Half-round ABS covers, one at the front of a robot and one at the rear, have an inner radius of 272 mm and need a hidden mounting to the underside of an aluminium plate, 387 mm above the floor. The plate has M4 threads on a 261 mm radius, 14° and 75° to each side of each cover's middle, and the screws, which have 9 mm captive washers and are 11.2 mm long, are driven from below. Sensor brackets under the same plate reach out to a radius of 246 mm, and the 6 mm high heads of two M6 screws, 10° to each side of the front cover's middle, to 247.7 mm; the heavier cover weighs about 1.6 kg and takes the odd knock, and 120 mountings are needed a year.

I cut the mounting from flat ABS sheet, so that it can be solvent cemented to the covers: a joint of one material, with no screw showing outside.

It is an arc from 250 to 272 mm radius. The inner edge clears the sensor brackets by 4 mm and the M6 heads by 2.3 mm, and the 22 mm width gives the washers a full seat. It spans 88° to each side, nearly the whole cover, so it also holds a hot-bent sheet to its true radius.

At 6 mm thick it leaves the screws 5.2 mm of thread in the plate. The cemented edge is about 835 mm long and 6 mm high, some 5,000 mm² for a cover of 16 N.

The holes are 5 mm for M4 screws, half a millimetre of play a side, so the cover can be lined up with its neighbours before tightening.

The part in CadQuery (millimetres):

```python
"""Shoulder rib, about the covers' axis. z = 0 is its underside, 381 above the floor; bearings count from its middle, which points to -x."""

import math
import cadquery as cq

BASE_R = 280
SHOULDER_T = 8
WAIST_R = BASE_R - SHOULDER_T
RIB_T, RIB_END = 6, 88
SHOULDER_RIB = (250, 261, (-75, -14, 14, 75))  # inner radius, radius and bearings of its screws
LOOSE_D = 5


def sin(a):
    return math.sin(math.radians(a))


def cos(a):
    return math.cos(math.radians(a))


def spot(r, bearing):
    """x and y at a radius and a bearing."""
    return (-r * cos(bearing), -r * sin(bearing))


def sector(r0, r1, start, end):
    """A piece of a ring between two bearings."""
    middle = (start + end) / 2
    return (
        cq.Workplane("XY")
        .moveTo(*spot(r0, start))
        .lineTo(*spot(r1, start))
        .threePointArc(spot(r1, middle), spot(r1, end))
        .lineTo(*spot(r0, end))
        .threePointArc(spot(r0, middle), spot(r0, start))
        .close()
    )


r0 = SHOULDER_RIB[0]
r1 = WAIST_R
start = -RIB_END
end = RIB_END
holes = [spot(SHOULDER_RIB[1], a) for a in SHOULDER_RIB[2]]
d = LOOSE_D

result = (
    sector(r0, r1, start, end)
    .extrude(RIB_T)
    .cut(cq.Workplane("XY").pushPoints(holes).circle(d / 2).extrude(RIB_T))
)
```
